A hollow piston rod must be clamped to the end plate of a pneumatic slide, and air must pass from the plate into the rod through the same piece.

Measure inward from the floor of the head recess in the plate's outer face. The recess is 12 mm across and 4.2 mm deep, and nothing may stand out of it. In its floor a 9 mm step, 0.8 mm deep, holds a 7 x 1 mm O-ring. A 6.75 mm hole runs on to the rod's end face at 6.7 mm. The rod is tapped 1/4-28 for 8.8 mm, with a 3 mm bore beyond. The air channel crosses the hole at 3.5 mm.

The air pulls with up to 220 N at 7 bar, reversing each stroke, and the joint must never open. Fitters undo it with a hand tool. 500 a year.

The piece is a screw with an air way inside. Its shank is 14 mm long, which puts 7.3 mm into the rod.

From 1.2 to 5.2 mm under the head the shank is waisted to 5.1 mm. That leaves a ring 0.8 mm wide in the plate's hole, so air reaches the 1.8 mm cross hole wherever the screw stops turning. A 2.5 mm hole then leads out at the tip. It ends below the head, with solid metal between it and the key socket, so no air escapes there.

The 11.5 mm head covers the O-ring's step and bears on the floor round it. It is 4 mm high and lies 0.2 mm under the plate's face, with a broached socket for a 5/32 in key.

Set to 2 N m it clamps with about 1600 N, seven times the air load. The waist at the cross hole has 10.6 mm², so with the air load on top that is at most 172 MPa: acceptable for 303 stainless, which turns well and resists moisture.

CAD program (CadQuery, mm):

```python
"""Rod screw. Origin under its head, at the floor of the recess; z points out of the plate. The air goes round the waist, in at the cross hole and out at the tip."""

import math
import cadquery as cq

INCH = 25.4
PLATE_T = 5 / 8 * INCH
EDGE = 0.3  # edge break and lead-in
UNF_14_D = INCH / 4  # 1/4-28 UNF
POINT = 140  # point angle of the drills
STUD_LEAD = 0.6
STUD_RELIEF_D = 5.1
AIR_HOLE, AIR_CROSS_HOLE = 2.5, 1.8
PORT_X = 8.2
ROD_SCREW_L, ROD_HEAD_D, ROD_HEAD_H = 14, 11.5, 4
ROD_HEAD_DEPTH = 4.2
WAIST_FROM, WAIST_W = 1.2, 4
ROD_SCREW_AIR_AT = PLATE_T - ROD_HEAD_DEPTH - PORT_X  # under the head, in line with the plate's air channel
ROD_SCREW_DRILLED = ROD_SCREW_L - ROD_SCREW_AIR_AT + AIR_CROSS_HOLE / 2 + 0.2
KEY, KEY_DEPTH, KEY_DRILL, KEY_DRILLED = 4, 2.8, 4.1, 3.5


def point_length(d):
    return d / 2 / math.tan(math.radians(POINT / 2))


def revolved(points):
    """Half a section revolved about z, from (diameter, z) corners."""
    return cq.Workplane("XZ").polyline([(d / 2, z) for d, z in points]).close().revolve(360, (0, 0, 0), (0, 1, 0))


def drilled_hole(d, depth, lead=EDGE):
    """A plain hole, down from z = 0, that ends in the drill's point."""
    return revolved([(0, 0), (d + 2 * lead, 0), (d, -lead), (d, -depth), (0, -depth - point_length(d))])


def key_socket(top):
    pilot = drilled_hole(KEY_DRILL, KEY_DRILLED).translate((0, 0, top))
    across_corners = KEY / math.cos(math.radians(30))
    hexagon = cq.Workplane("XY", origin=(0, 0, top)).polygon(6, across_corners).extrude(-KEY_DEPTH)
    return pilot.union(hexagon)


socket, floor = key_socket(ROD_HEAD_H), ROD_SCREW_DRILLED - ROD_SCREW_L
stud = cq.Workplane("XY").circle(UNF_14_D / 2).extrude(-ROD_SCREW_L).faces("<Z").edges().chamfer(STUD_LEAD)
head = cq.Workplane("XY").circle(ROD_HEAD_D / 2).extrude(ROD_HEAD_H).faces(">Z").edges().chamfer(EDGE)
waist = (
    cq.Workplane("XY", origin=(0, 0, -WAIST_FROM - WAIST_W))
    .circle(ROD_HEAD_D / 2)
    .circle(STUD_RELIEF_D / 2)
    .extrude(WAIST_W)
)
air_hole = revolved([(0, -ROD_SCREW_L), (AIR_HOLE, -ROD_SCREW_L), (AIR_HOLE, floor), (0, floor + point_length(AIR_HOLE))])
cross_hole = (
    cq.Workplane("XZ", origin=(0, 0, -ROD_SCREW_AIR_AT))
    .circle(AIR_CROSS_HOLE / 2)
    .extrude(ROD_HEAD_D, both=True)
)

result = head.union(stud).cut(waist).cut(air_hole).cut(cross_hole).cut(socket)
```
